In a station that empties robot vacuums, dust rises through an upright channel that is open at the back. This piece closes it. Datum: the station's back at y = 0, its middle at x = 0, the ground at z = 0.

- Channel: of ABS, 54 wide outside, 49 inside, from z = 35 to 382, upper corners of 22 radius, foot open. Its walls end at y = −10.5.
- At the foot, a rubber seal presses on the outside of the channel and of this piece, from z = 36.5 to 39.5.
- Suction inside: up to 25 kPa, with dust and some damp.
- The joint is never opened and must be airtight.
- Behind it stands the station's rear cover, 3.5 thick, with its inner face at y = −3.7. Two 2.9 × 9.5 screws come through that cover at x = ±16, z = 285 and need something to hold in.
- The screws must not leak air.
- Yearly need: 50,000.

A flat ABS plate, 2.5 mm thick and cut to the channel's outline, does the closing. Under 25 kPa it spans 49 mm between the walls: 0.75 × 0.025 × 49² / 2.5² = 7 MPa, which ABS bears easily. It is welded on ultrasonically, since nobody needs to open it. Flat on flat, the joint would fuse in patches and leak, so the plate's front has a ridge for the weld to melt. It is of triangular section, 0.5 mm high and 1 mm wide, with its crest 1.25 mm in from the edge, on the middle of the walls' ends. It runs up both sides and over the top, and starts at the foot, below the rubber seal, so that no gap is left there.

Two low ribs, 1.5 mm high, sit just inside the channel's walls with 0.15 mm of play and centre the plate for welding.

The rear cover's screws get two bosses of 6.4 mm. They reach back to y = −3.7, so the cover bears on them, and 4 mm forward into the channel. The pilot holes stop 1.5 mm short of the front end, so the screws have their depth and the channel stays closed. All features lie along one direction, which keeps the mould to two plates.

The model, in FreeCAD:

```python
"""Riser lid."""

import math
import FreeCAD as App
import Part
from FreeCAD import Vector

DEEP_DRAFT = 1
BOSS_D = 6.4
PILOT = 2.3
RISER_X, RISER_Y, RISER_Z, RISER_WALL = 27, (-29, -8), (35, 382), 2.5
HATCH_Y = (-3.7, -0.2)
HATCH_HIGH = [(-16, 285), (16, 285)]


def tand(angle):
    return math.tan(math.radians(angle))


w, back = RISER_WALL, RISER_Y[1]
front = back - w
low, top = RISER_Z
corner = 22

plate = Part.makeBox(2 * RISER_X, w, top - low, Vector(-RISER_X, front, low))
plate = plate.makeFillet(corner, [e for e in plate.Edges if e.BoundBox.YLength > w - 0.01 and e.CenterOfMass.z > top - 0.01])

# on the middle of the walls' ends, open at the foot
# melts in the ultrasonic weld; the lean leaves a crest 0.1 wide
height, lean = 0.5, 42
middle = RISER_X - w / 2
crest = 0.5 - height * tand(lean)
bend_x, bend_z = RISER_X - corner, top - corner
section = Part.Face(Part.makePolygon([
    Vector(middle - 0.5, front, bend_z),
    Vector(middle + 0.5, front, bend_z),
    Vector(middle + crest, front - height, bend_z),
    Vector(middle - crest, front - height, bend_z),
    Vector(middle - 0.5, front, bend_z),
]))
pivot, turn = Vector(bend_x, 0, bend_z), Vector(0, -1, 0)
leg = section.extrude(Vector(0, 0, low - bend_z))
bend = section.revolve(pivot, turn, 90)
across = section.rotated(pivot, turn, 90).extrude(Vector(-2 * bend_x, 0, 0))
others = [s.mirror(Vector(0, 0, 0), Vector(1, 0, 0)) for s in (leg, bend)]
ridge = across.multiFuse([leg, bend] + others)

# the ridge leans at its feet too
foot = Part.Face(Part.makePolygon([
    Vector(-RISER_X, front, low),
    Vector(-RISER_X, front - 1, low),
    Vector(-RISER_X, front - 1, low + tand(lean)),
    Vector(-RISER_X, front, low),
])).extrude(Vector(2 * RISER_X, 0, 0))
ridge = ridge.cut(foot).removeSplitter()

ribs = [Part.makeBox(1.25, 1.5, top - 24 - (low + 5), Vector(x, front - 1.5, low + 5))
        for x in (-(RISER_X - w - 0.15), RISER_X - w - 1.4)]

bosses, pilots = [], []
for x, z in HATCH_HIGH:
    bosses.append(Part.makeCylinder(BOSS_D / 2, HATCH_Y[0] - back, Vector(x, back, z), Vector(0, 1, 0)))
    bosses.append(Part.makeCone(BOSS_D / 2, BOSS_D / 2 - 4 * tand(DEEP_DRAFT), 4, Vector(x, front, z), Vector(0, -1, 0)))
    pilots.append(Part.makeCylinder(PILOT / 2, HATCH_Y[0] - (front - 2.5), Vector(x, HATCH_Y[0], z), Vector(0, -1, 0)))

lid = plate.multiFuse([ridge] + ribs + bosses).removeSplitter()
for pilot in pilots:
    lid = lid.cut(pilot)

result = lid.removeSplitter()
Part.show(result)
```
